A stack of these sheets, 50.8 mm long, carries the magnets of a servo motor's rotor on its shaft and closes their magnetic circuit; the flux in it hardly changes as it turns. About the shaft axis, the seat is 19.02 mm across with a straight knurl whose crests rise 0.1 mm, and has a keyway 3.1 mm wide and 1.3 mm deep at 0°; outside sit eight rows of flat-backed magnets, 10 mm wide and up to 3.3 mm thick, one row centred at 0°, which have to end at a diameter of 36 mm with 0.04 mm of glue beneath. Peak torque is 7.9 N m, low inertia matters, and 600,000 sheets are needed a year.

Steady flux causes little eddy loss, so thin electrical sheet would gain little here. I stamp the part from 1 mm DC01. 50 sheets make the stack, with 0.016 mm of baked bonding varnish in each of the 49 joints: 50 + 0.8 = 50.8 mm.

Eight flats lie 14.7 mm from the axis. With 0.04 mm of glue and magnets of 3.26 mm, the outside comes to 18 mm radius. Each flat is 10.1 mm wide for a 10 mm magnet.

The bore is 19 mm. The knurl's crests bite into every sheet, which takes up the scatter of a punched hole. A tab 3 mm wide and 1.2 mm deep runs in the keyway, so the magnets keep a known angle to the shaft. At peak torque each sheet passes only 7.9 / 0.0095 / 50 = 17 N.

Eight holes of 2.4 mm at radius 12.1 take 14 g off the stack. They lie under the middle of each magnet, where the flux parts to both sides and the ring carries least.

CAD program (CadQuery, mm):

```python
"""Rotor lamination."""

import math
import cadquery as cq

CORE_SEAT_D = 19
TAB_W = 3
TAB_DEPTH = 1.2
CORE_SHEET_T = 1
POLES, CORE_FLAT, CORE_NIB_R, CORE_HOLE_D, CORE_HOLE_R = 8, 14.7, 15.6, 2.4, 12.1
MAGNET_W = 10


def polar(r, degrees):
    return r * math.cos(math.radians(degrees)), r * math.sin(math.radians(degrees))


def swung(point, degrees):
    return polar(math.hypot(*point[:2]), math.degrees(math.atan2(point[1], point[0])) + degrees)


def core_outline():
    """Eight flats for the magnets, with a nib between each two."""
    seat = MAGNET_W / 2 + 0.05
    nib = math.sqrt(CORE_NIB_R**2 - seat**2)
    return [swung(p, k * 360 / POLES) for k in range(POLES) for p in ((nib, -seat), (CORE_FLAT, -seat), (CORE_FLAT, seat), (nib, seat))]


def core_bore():
    tab = (
        cq.Workplane("XY")
        .center(CORE_SEAT_D / 2, 0)
        .rect(2 * TAB_DEPTH, TAB_W)
        .extrude(CORE_SHEET_T)
        .edges("|Z")
        .fillet(0.3)
    )
    return cq.Workplane("XY").circle(CORE_SEAT_D / 2).extrude(CORE_SHEET_T).cut(tab)


sheet = (
    cq.Workplane("XY")
    .polyline(core_outline())
    .close()
    .polarArray(CORE_HOLE_R, 0, 360, POLES)
    .circle(CORE_HOLE_D / 2)
    .extrude(CORE_SHEET_T)
    .cut(core_bore())
)

result = sheet
```
